Three 24-tooth planets, module 1.25 and 20 degrees, on a 30 mm radius, roll inside this fixed ring gear in a robot's shoulder reducer. Taking the face of the rear housing as zero, the planets reach from 2.4 mm in front of it to 17.6 mm behind; the front housing's face is 7 mm in front and has a 100 mm register 4 mm deep, the rear housing has a 100 mm bore 19 mm deep, and both are 120 mm across, joined by twelve M4 on a 113 mm circle. A 5 mm dowel in the front one, on a 110 mm circle and midway between two screws, stands out 6 mm to clock the ring. An 84 mm carrier turns inside, the ring holds back 300 N m in grease, its teeth must keep the accuracy they are cut with, and 450 are made a year.

The planets fix the teeth: (30 + 15) × 2 / 1.25 = 72. Each planet pushes with 300 / (3 × 0.045) = 2.2 kN.

I turn the ring from 42CrMo4 hollow bar that is already quenched and tempered, as hardening would move finished teeth, and broach the teeth in one pass. For that the teeth must be the narrowest place: the tips stand at 87.75 mm, which also clears the carrier, and the bore in front opens to 94 mm, just past the tooth roots. The teeth are 21.5 mm long and overlap the planets at both ends.

Only 3.4 mm of steel lies over the roots, so a press fit would squeeze the teeth. The front spigot and the rear sleeve are ground to 99.99 mm instead, true to the teeth, and slide into their housings. A 7 mm flange between the housings takes the clamping. The dowel's hole has 0.03 mm of play, so it sets the angle and leaves centring to the spigot.

The model, in build123d:

```python
"""Output ring. Its spigot slides into the front housing and the rear housing slides over its toothed sleeve; its flange is dowelled, and clamped between the two."""

import math
from build123d import *

PILOT = 0.01  # play of the ground spigot and sleeve in their housings, on the diameter
EDGE = 0.5
ROOT_R = 0.6
CLEAR = {3: 3.4, 4: 4.5, 5: 5.5, 6: 6.6, 8: 9, 10: 10.5}
OUT_RING_AT = 93
RING_AT = 100
RING_TEETH = 72
BACKLASH = 0.016
RELIEF = 0.02
OUT_MODULE = 1.25
BODY_D = 120
REGISTER_D = 100
REGISTER_L = 3.5
RING_PCD = 113
RING_SCREWS = 12
RING_OUT_TEETH = (-3, 18.5)
RING_RELIEF_D = 94
RING_DOWEL, RING_DOWEL_PCD, RING_DOWEL_ANGLE, RING_DOWEL_PLAY = (5, 12), 110, 195, 0.03  # it clocks the output ring, and leaves the centring to the spigot


def polar(radius, angle):
    return radius * math.cos(math.radians(angle)), radius * math.sin(math.radians(angle))


def spaced(count, start=0):
    return [start + 360 * i / count for i in range(count)]


def corner_at(sketch, x, y, z=0):
    return sketch.vertices().sort_by_distance((x, y, z))[0]


def half_section(*corners, root=None):
    """The section of a turned piece, from its corners: (diameter, z), or (diameter, z, chamfer). The corner at root is rounded."""
    points = [Vector(corner[0] / 2, corner[1]) for corner in corners]
    outline = []
    for i, (corner, point) in enumerate(zip(corners, points)):
        neighbours = points[i - 1], points[(i + 1) % len(points)]
        outline += [point + (n - point).normalized() * corner[2] for n in neighbours] if corner[2:] else [point]
    with BuildSketch(Plane.XZ) as section:
        with BuildLine():
            Polyline(*outline, close=True)
        make_face()
        if root:
            fillet(corner_at(section, root[0] / 2, root[1]), ROOT_R)
    return section.sketch


def flank(module, teeth, radius, thinner):
    """Angle from the middle of a ring's tooth, which is shaped like an outside gear's tooth gap, to its involute flank."""
    involute = lambda angle: math.tan(angle) - angle
    pressure = math.radians(20)
    base = module * teeth / 2 * math.cos(pressure)
    gap = (math.pi / 2 + thinner / module) / teeth - involute(pressure) + involute(math.acos(min(base / radius, 1)))
    return math.degrees(gap)


def ring_flanks(module):
    """The flanks of a ring gear, with a tooth on +x: each an arc from tip to root."""
    pitch = module * RING_TEETH / 2
    heights = ((-0.9, RELIEF), (0, 0), (1.25, RELIEF))  # in modules over the pitch circle, each with its relief
    side = [(pitch + k * module, flank(module, RING_TEETH, pitch + k * module, -BACKLASH - 2 * relief * module)) for k, relief in heights]
    return [Edge.make_three_point_arc(*points) for at in spaced(RING_TEETH)
            for points in ([polar(r, at + a) for r, a in side], [polar(r, at + 360 / RING_TEETH - a) for r, a in side[::-1]])]


def ring_outline(module):
    flanks = ring_flanks(module)
    return Face(Wire([edge for this, following in zip(flanks, flanks[1:] + flanks[:1]) for edge in (this, Edge.make_line(this @ 1, following @ 0))]))


def ring_tip(module):
    return module * (RING_TEETH - 1.8)


RING_DOWEL_SPOT = polar(RING_DOWEL_PCD / 2, RING_DOWEL_ANGLE)


def output_ring_blank():
    flange, (low, high), tip, pilot = OUT_RING_AT - RING_AT, RING_OUT_TEETH, ring_tip(OUT_MODULE), REGISTER_D - PILOT
    return half_section(
        (pilot, flange - REGISTER_L, EDGE), (pilot, flange), (BODY_D, flange, EDGE), (BODY_D, 0, EDGE), (pilot, 0),
        (pilot, high, EDGE), (tip, high), (tip, low, EDGE), (RING_RELIEF_D, low), (RING_RELIEF_D, flange - REGISTER_L))


low, high = RING_OUT_TEETH
with BuildPart() as ring:
    revolve(output_ring_blank(), Axis.Z)
    with PolarLocations(RING_PCD / 2, RING_SCREWS):
        Hole(CLEAR[4] / 2)
    with Locations(RING_DOWEL_SPOT):
        Hole((RING_DOWEL[0] + RING_DOWEL_PLAY) / 2)
    extrude(Pos(0, 0, low) * ring_outline(OUT_MODULE), amount=high - low, mode=Mode.SUBTRACT)

result = ring.part
```
